Short shaft for the wrist of a robot: a coupling drives its rear end, and a small bevel gear sits on its front. It stays in the wrist when the wrist is unbolted.

All distances run backwards from the crossing point of the bevel gears' axes. The gear has a 17 mm bore and reaches from 19.3 to 36.5 mm, with a 0.5 mm shim behind it. It must be held firmly against that shim. Bearings of 17 mm bore, 7 wide, lie at 37 to 44 and 128 to 135, inside a hollow shaft that is 27 mm in bore between them. The coupling has a 16.99 mm bore, is pressed on, and covers everything from 136 back. The driving shaft ends at 167 and mustn't be touched.

Peak torque is 40 N m, at up to 2,210 rpm, and the teeth push sideways with 1.9 kN. Keys are 5 mm wide. It runs in grease. 4,000 a year.

The gear overhangs its bearing by about 20 mm, so 1.9 kN bends the 17 mm section with 38 N m, about 80 MPa. With torque reversing on top, I choose 42CrMo4.

The shaft is turned from bar, 145 mm long, from 20 to 165 mm, which leaves 2 mm to the driving shaft. A collar of 20 mm fills the space between the bearings. Both are pressed against it, so neither needs a ring or a spacer, and it clears the 27 mm bore. Outside the collar both ends are ground to 17.012, a light press for bearings, gear and coupling.

The front end has an M6 thread. It stops 0.7 mm short of the gear's face, so a washer under the screw clamps the gear and not the shaft. The gear's key is 14 mm long, which is what its hub holds. The coupling's is 25, nearly all of the 29 mm that it grips.

The model, in CadQuery:

```python
"""J6 stub shaft. z = 0 is its rear end, 165 behind the crossing point of the gears' axes, and z runs forwards to the gear."""

import math
import cadquery as cq

TIGHT = 0.02
PITCH = {6: 1}
TAP_DRILL = {6: 5}
J6_ROD = 17
SMALL_TOE = 20
SMALL_HUB = 37
KEYS = {17: (5, 3, 2.3)}  # width, depth in shaft and hub: DIN 6885


def seat_size(d):
    """A shaft that takes bearings, m5."""
    return d + (TIGHT if d > 30 else 0.6 * TIGHT)


def key_body(shaft, middle, length):
    """A round-ended key on the +x side of a shaft along z, or its seat."""
    width, sunk, proud = KEYS[shaft]
    return (
        cq.Workplane("YZ", origin=(shaft / 2 - sunk, 0, 0))
        .center(0, middle)
        .slot2D(length, width, 90)
        .extrude(sunk + proud - 0.3)
    )


SHORT_KEY, MUFF_KEY = 14, 25
MITRE_KEY = (SMALL_TOE + SMALL_HUB) / 2
GEAR_WASHER, GEAR_PROUD = (6.6, 22, 2), 0.7  # a gear stands proud of its shaft's end, so that the washer clamps it
BEARINGS = {"6903": (17, 30, 7)}
STUB_REAR, STUB_BEARING_X = -165, -128

SHAFT_LENGTH = -SMALL_TOE - STUB_REAR
COLLAR = (20, STUB_BEARING_X - STUB_REAR, -SMALL_HUB - BEARINGS["6903"][2] - STUB_REAR)  # diameter, from, to
# Each key's middle, from the shaft's rear end, and its length.
SHAFT_KEYS = [(15, MUFF_KEY), (SHAFT_LENGTH - (MITRE_KEY - SMALL_TOE), SHORT_KEY)]

d = J6_ROD
wide, low, high = COLLAR
shaft = (
    cq.Workplane("XY")
    .circle(seat_size(d) / 2)
    .extrude(low)
    .faces(">Z")
    .workplane()
    .circle(wide / 2)
    .extrude(high - low)
    .faces(">Z")
    .workplane()
    .circle(seat_size(d) / 2)
    .extrude(SHAFT_LENGTH - high)
    .faces("<Z or >Z")
    .edges()
    .chamfer(0.5)
)

for key in SHAFT_KEYS:
    shaft = shaft.cut(key_body(d, *key))

# The screw in the shaft's end, which draws a gear up to its shoulder.
size, length = 6, 12
grip = GEAR_PROUD + GEAR_WASHER[2]
thread = math.ceil(length - grip + 2 * PITCH[size])
depth = thread + 3 * PITCH[size]
drill = TAP_DRILL[size]
gear_hole = (
    cq.Workplane("XZ", origin=(0, 0, SHAFT_LENGTH))
    .polyline([
        (0, 0),
        (size / 2, 0),
        (size / 2, -thread),
        (drill / 2, -thread),
        (drill / 2, -depth),
        (0, -depth - 0.3 * drill),
    ])
    .close()
    .revolve(360, (0, 0, 0), (0, 1, 0))
)

result = shaft.cut(gear_hole)
```
